- Crosses the top of a fuse holder and makes the moving contact with a forked spring latch.
- Seat: a bronze lug 9 thick with a 12.1 hole. The pin is brazed in and must sit centred without a gauge.
- Latch fingers: one on each side, from 7.5 to 27 mm off the middle, each with a V-shaped dimple (30° flanks) for a 12 mm round.
- Current 200 A, shared by both ends.
- The fingers press with 100 N in all, 180 N as the pin rides over their crests. It slides on them at every opening and closing, and may arrive slightly askew.
- 20,000 a year.

Current and sliding contact ask for solid copper with a silvered surface. At 12 mm diameter each end has 113 mm² for 100 A, under 1 A/mm². Bending is trivial: 90 N on one end, about 13 mm out from the lug, gives 7 MPa.

The pin is 56 mm long and keeps its full diameter out to 24 mm from the middle, over most of each finger. Its ends are rounded at 4 mm, which keeps a holder that arrives askew from digging in.

A collar, 14 mm across and 2 mm thick, stops against the lug and centres the pin for brazing. It reaches 6.5 mm from the middle, 1 mm short of the nearest finger.

A wire-like part with one small upset is natural work for cold heading: no chips, and a smooth skin to plate.

The part in OpenSCAD (millimetres):

```openscad
// Contact pin.

$fn = 96;

LUG_T = 9;
CONTACT_PIN_D = 12;
CONTACT_PIN_L = 56;
PIN_NOSE = 4;
PIN_COLLAR = [14, 2];  // diameter, thickness

// Round bar along z, centred, with both end edges rounded to radius r
module rounded_pin(d, l, r) {
    rotate_extrude()
        intersection() {
            offset(r = r)
                square([d - 2 * r, l - 2 * r], center = true);
            translate([0, -l])
                square([d, 2 * l]);
        }
}

union() {
    rounded_pin(CONTACT_PIN_D, CONTACT_PIN_L, PIN_NOSE);
    translate([0, 0, -LUG_T / 2 - PIN_COLLAR[1]])
        cylinder(d = PIN_COLLAR[0], h = PIN_COLLAR[1]);  // sets it in the lug for brazing
}
```
